The bottom of a 1.1 kg handheld fibre splicer, which stands on it. Millimetres: x right, y rearward, z up from the bench.
- Metal case above z = 29: 122 wide (124.6 at the rear), y -43.5 to 52.5; M3 nuts at (±54.2, -26 and 38).
- Battery 57 x 77 x 20, centred at (-14.8, 6.1), top at z = 25, goes in from below, one way only. Its rear end has a notch 4 wide, 3.5 deep, 12 right of middle. Contact block 13 x 9.5 above it at (-25, 26).
- Battery door on z = 3; M2.5 screws at (-49.3, -12), (19.7, 17), each kept in the door by a 4 mm clip that reaches 4 mm into the base.
- Four feet, 10 across and 3 high, glued under it at (±53, -38 and 29).
- Undersides and screws: main board z = 32, (-39 and 10, -28 and 33); port board z = 9, (54, -16), (40.3, 9.7); arc supply z = 9.5, (27.5, -36 and 6).
- Right-hand openings (y, z): power 12 x 11.4 at (2.5, 16.1); data 17.2 x 8 at (19.6, 14.2). Flaps (y -8 to 29.5, z 7 to 23) seat at x = 61.5, 2 mm tethers at (-6, 13), (12.5, 20.8).
- Flame-retardant; 3,000 a year.

So many posts, wells and openings in one piece call for a moulding, in PC-ABS V0. The tool opens vertically, and one slide forms the ports. The outer walls are 2.8 mm, the battery bay's 2 and the floor 2.5, with 1 degree of draft.

The battery bay is a box rising from the floor, open below. It leaves 0.9 mm a side round the battery at its mouth and about 0.5 at the roof, where draft has narrowed it. A 2 mm rib matches the battery's notch, so a reversed battery will not go in. A scoop in the left wall lets a fingertip reach the battery's side.

The case screws go up through 7.2 mm wells, which hide their heads and leave 2.5 mm under them. Boards sit on 5 mm posts with 1.8 mm pilots for tapping screws. The port wall stands out to x = 62.7, which gives the flaps a recess 1.2 mm deep. Slots beside it let a nail under each flap.

CAD program (FreeCAD, mm):

```python
"""Base."""

import math
import FreeCAD as App
import Part
from FreeCAD import Vector

DRAFT = 1
WALL = 2
COVE = 1
SIDES = (1, -1)
PILOT = 1.8  # for tapping screws 2.2
INSERT_D, INSERT_H = 3.5, 4
HALF, FRONT, REAR = 61, -43.5, 52.5
FOOT_H = 3
BASE_TOP = 29
BASE_WALL, BASE_FLOOR, BASE_REAR, LIP_Z = 2.8, 5.5, 48.5, 22.5
WELLS = [(s * 54.2, y) for s in SIDES for y in (-26, 38)]
BAY_X, BAY_Y, BAY_ROOF = (-44.2, 14.6), (-33.3, 45.5), 25
PACK = (57, 77, 20)
PACK_KEY, PACK_KEY_X = (2, 3.5), 12  # a rib off the middle lets the pack in one way only
SCOOP_X, SCOOP_Y, SCOOP_TOP = (BAY_X[0] - 9, BAY_X[0] + 3), (-2, 16), 15  # for a fingertip
HOLLOWS, BAY_R = [(BAY_X, BAY_Y, BAY_ROOF), (SCOOP_X, SCOOP_Y, SCOOP_TOP)], 2
CONTACT_AT, CONTACT, CONTACT_RIM = (-25, 26), (13, 9.5), 1
DOOR_SCREWS = [(-49.3, -12), (19.7, 17)]
CLIP_ROOM = 4.4
PORT_FACE = 62.7
FLAP_SEAT = 61.5
FLAP_Z = (7, 23)
NAIL = 2
NAIL_UNDER = 0.6
DC_AT, DC_HOLE, DC_FLAP, DC_TETHER = (2.5, 16.1), (12, 11.4), (-8, 9.8), (-6, 13)  # barrel plug 5.5 x 2.1
USB_AT, USB_HOLE, USB_FLAP, USB_TETHER = (19.6, 14.2), (17.2, 8), (10.2, 29.5), (12.5, 20.8)  # USB 2.0 type A
ARC_SUPPLY_AT, ARC_SUPPLY_PITCH, LOW_BOSS = (27.5, -15), 42, 9.5
ARC_SUPPLY_SCREWS = [(ARC_SUPPLY_AT[0], ARC_SUPPLY_AT[1] + s * ARC_SUPPLY_PITCH / 2) for s in SIDES]
MAIN_Z = 32
MAIN_SCREWS = [(x, y) for x in (-39, 10) for y in (-28, 33)]
PORT_Z = 9
PORT_SCREWS = [(54, -16), (40.3, 9.7)]


def rect(xs, ys):
    return [(xs[0], ys[0]), (xs[1], ys[0]), (xs[1], ys[1]), (xs[0], ys[1])]


def outline(corners, z=0, r=0, inset=0):
    """A wire round square corners, given counterclockwise; r rounds them, inset moves the sides inwards."""
    bends = []
    for i, corner in enumerate(corners):
        at = Vector(*corner, z)
        come = (at - Vector(*corners[i - 1], z)).normalize()
        go = (Vector(*corners[(i + 1) % len(corners)], z) - at).normalize()
        turn = 1 if come.cross(go).z > 0 else -1
        at = at + (go - come) * (turn * inset)
        radius = r - turn * inset if r else 0
        middle = at + (go - come) * (radius * (1 - math.sqrt(0.5)))
        bends.append((at - come * radius, middle, at + go * radius))
    edges = []
    for i, bend in enumerate(bends):
        if r:
            edges.append(Part.Arc(*bend).toShape())
        edges.append(Part.LineSegment(bend[2], bends[(i + 1) % len(bends)][0]).toShape())
    return Part.Wire(edges)


def span(width, middle=0):
    return middle - width / 2, middle + width / 2


def around(sizes, more):
    return sizes[0] - more, sizes[1] + more


def prism(corners, z0, z1, r=0, draft=0, end=0):
    """An outline drawn up or down from z0, narrowing towards z1; end rounds the edges there."""
    inset = abs(z1 - z0) * math.tan(math.radians(draft))
    body = Part.makeLoft([outline(corners, z0, r), outline(corners, z1, r, inset)], True, True)
    if end:
        body = body.makeFillet(end, [e for e in body.Edges if all(abs(v.Z - z1) < 1e-5 for v in e.Vertexes)])
    return body


def pad(xs, ys, z0, z1, r=0, draft=0, end=0):
    return prism(rect(xs, ys), z0, z1, r, draft, end)


def across(wire, x0, x1):
    """A side view (y, z) drawn along x."""
    body = Part.Face(wire).extrude(Vector(0, 0, x1 - x0))
    body.Placement = App.Placement(Vector(x0, 0, 0), App.Rotation(Vector(1, 1, 1), 120))
    return body


def post(at, d, z0, z1, draft=0):
    h, foot, way = abs(z1 - z0), Vector(*at, z0), Vector(0, 0, z1 - z0)
    if draft:
        return Part.makeCone(d / 2, d / 2 - h * math.tan(math.radians(draft)), h, foot, way)
    return Part.makeCylinder(d / 2, h, foot, way)


def rod(at, d, x0, x1):
    return Part.makeCylinder(d / 2, x1 - x0, Vector(x0, *at), Vector(1, 0, 0))


def nearest(body, point):
    """The edge of a body whose centre is nearest to a point."""
    return min(body.Edges, key=lambda e: e.CenterOfMass.distanceToPoint(point))


def is_corner(body, edge):
    """Whether an edge of a body lies in a sharp inside corner."""
    at = edge.valueAt((edge.FirstParameter + edge.LastParameter) / 2)
    normals = [face.normalAt(*face.Surface.parameter(at)) for face in body.ancestorsOfType(edge, Part.Face)]
    if len(normals) < 2 or normals[0].cross(normals[1]).Length < 0.1:
        return False
    return body.isInside(at + (normals[0] - normals[1]) * 0.01, 1e-6, False)


outer, inner = HALF + 0.5, HALF + 0.5 - BASE_WALL
base = pad(span(2 * outer), (FRONT - 0.5, BASE_REAR), BASE_TOP, FOOT_H, 4, DRAFT)
base = base.fuse(pad(span(2 * outer - 10), (BASE_REAR - 1, REAR - 1), BASE_TOP, LIP_Z)).removeSplitter()
base = base.makeFillet(COVE, [nearest(base, Vector(0, BASE_REAR, LIP_Z))])  # under the rear lip
base = base.fuse(pad(span(2 * PORT_FACE), (36, REAR + 0.5), BASE_TOP, LIP_Z, 3, DRAFT)).removeSplitter()
port_side = [(-15, FOOT_H), (35, FOOT_H), (35, LIP_Z), (40, LIP_Z), (40, BASE_TOP), (-9, BASE_TOP), (-15, FOOT_H)]
port_wall = across(Part.makePolygon([Vector(y, z, 0) for y, z in port_side]), HALF - 1, PORT_FACE)
port_wall = port_wall.makeFillet(4, [nearest(port_wall, Vector((HALF - 1 + PORT_FACE) / 2, -9, BASE_TOP))])
base = base.fuse(port_wall).removeSplitter()
base = base.cut(pad(span(2 * inner), (FRONT - 0.5 + BASE_WALL, BASE_REAR - BASE_WALL), BASE_TOP, BASE_FLOOR, 2, DRAFT))
for xs, ys, top in HOLLOWS:
    base = base.fuse(pad(around(xs, WALL), around(ys, WALL), FOOT_H + 1, top + WALL, BAY_R + WALL, DRAFT, COVE + WALL))
for places, d, top in ((WELLS, 10.6, BASE_TOP), (DOOR_SCREWS, 7.4, LOW_BOSS + CLIP_ROOM)):
    for at in places:
        base = base.fuse(post(at, d, FOOT_H + 1, top, DRAFT))
body = base.removeSplitter().Solids[0]
corners = [
    e
    for e in body.Edges
    if abs(e.CenterOfMass.x) < inner and e.CenterOfMass.y < BASE_REAR - 1 and is_corner(body, e)
]
base = body.makeFillet(COVE, corners)

(left, right), near, far = around(BAY_X, 2 * WALL), BASE_REAR - 5, BASE_REAR - 0.8
ledge = [(1 - inner, near), (left, near), (left, far), (right, far), (right, near), (inner - 1, near), (inner - 1, REAR - 2), (1 - inner, REAR - 2)]
base = base.cut(prism(ledge, BASE_TOP, LIP_Z + WALL, 1.3, DRAFT, COVE))  # cores the lip round the bay's end

for places, foot, floor, top in (
    (MAIN_SCREWS, BAY_ROOF + 1, BAY_ROOF + WALL, MAIN_Z),
    (PORT_SCREWS, FOOT_H + 1, BASE_FLOOR, PORT_Z),
    (ARC_SUPPLY_SCREWS, FOOT_H + 1, BASE_FLOOR, LOW_BOSS),
):
    for at in places:
        base = base.fuse(post(at, 5, foot, top, DRAFT))
        base = base.makeFillet(COVE / 2, [nearest(base, Vector(*at, floor))])
        base = base.cut(post(at, PILOT, top, foot))

for s in SIDES:  # grooves between the corner ribs
    for y, top in ((-35, 21.5), (-40, 19.5), (43, 21.5)):
        base = base.cut(pad(span(4, s * (HALF + 0.8)), span(2.6, y), FOOT_H - 1, top, 0, DRAFT))
    for x, top in ((54, 19.5), (46, 21.5), (38, 21.5)):
        base = base.cut(pad(span(3.4, s * x), span(4, FRONT - 0.8), FOOT_H - 1, top, 0, DRAFT))

for xs, ys, top in HOLLOWS:
    base = base.cut(pad(xs, ys, FOOT_H, top, BAY_R, DRAFT, COVE))
base = base.fuse(
    pad(span(PACK_KEY[0], sum(BAY_X) / 2 + PACK_KEY_X), (BAY_Y[1] - PACK_KEY[1], BAY_Y[1] + 0.5), BAY_ROOF + 0.5, BAY_ROOF - PACK[2], 0, 0.5)
)
for more, top in ((0.2, BAY_ROOF + WALL), (0.2 + 2 * CONTACT_RIM, BAY_ROOF + CONTACT_RIM)):
    base = base.cut(pad(span(CONTACT[0] + more, CONTACT_AT[0]), span(CONTACT[1] + more, CONTACT_AT[1]), BAY_ROOF, top))

for at in WELLS:
    base = base.cut(post(at, 7.2, FOOT_H, BASE_TOP - 2.5, DRAFT))
    base = base.cut(post(at, 3.4, BASE_TOP - 3, BASE_TOP))
for at in DOOR_SCREWS:
    base = base.cut(post(at, 5, FOOT_H, FOOT_H + CLIP_ROOM, DRAFT))
    base = base.cut(post(at, INSERT_D, FOOT_H, FOOT_H + CLIP_ROOM + INSERT_H + 1))

flaps = rect((DC_FLAP[0] - 0.2, USB_FLAP[1] + 0.2), (FLAP_Z[0] - 0.2, FLAP_Z[1] + 0.2))
base = base.cut(across(outline(flaps, r=0.8), FLAP_SEAT, PORT_FACE))
for ys, zs in (
    ((DC_FLAP[0] + 0.3, DC_FLAP[1] - 3.7), (FLAP_Z[1] - NAIL_UNDER, FLAP_Z[1] + NAIL)),
    ((USB_FLAP[1] - NAIL_UNDER, USB_FLAP[1] + NAIL), FLAP_Z),
):
    base = base.cut(across(outline(rect(ys, zs), r=0.5), PORT_FACE - NAIL, PORT_FACE))  # a nail gets under each flap
for at, size, tether in ((DC_AT, DC_HOLE, DC_TETHER), (USB_AT, USB_HOLE, USB_TETHER)):
    hole = rect(span(size[0], at[0]), span(size[1], at[1]))
    base = base.cut(across(outline(hole, r=0.5), inner - 1, PORT_FACE))
    base = base.cut(rod(tether, 2, inner - 1, PORT_FACE))

result = base.removeSplitter()
Part.show(result)
```
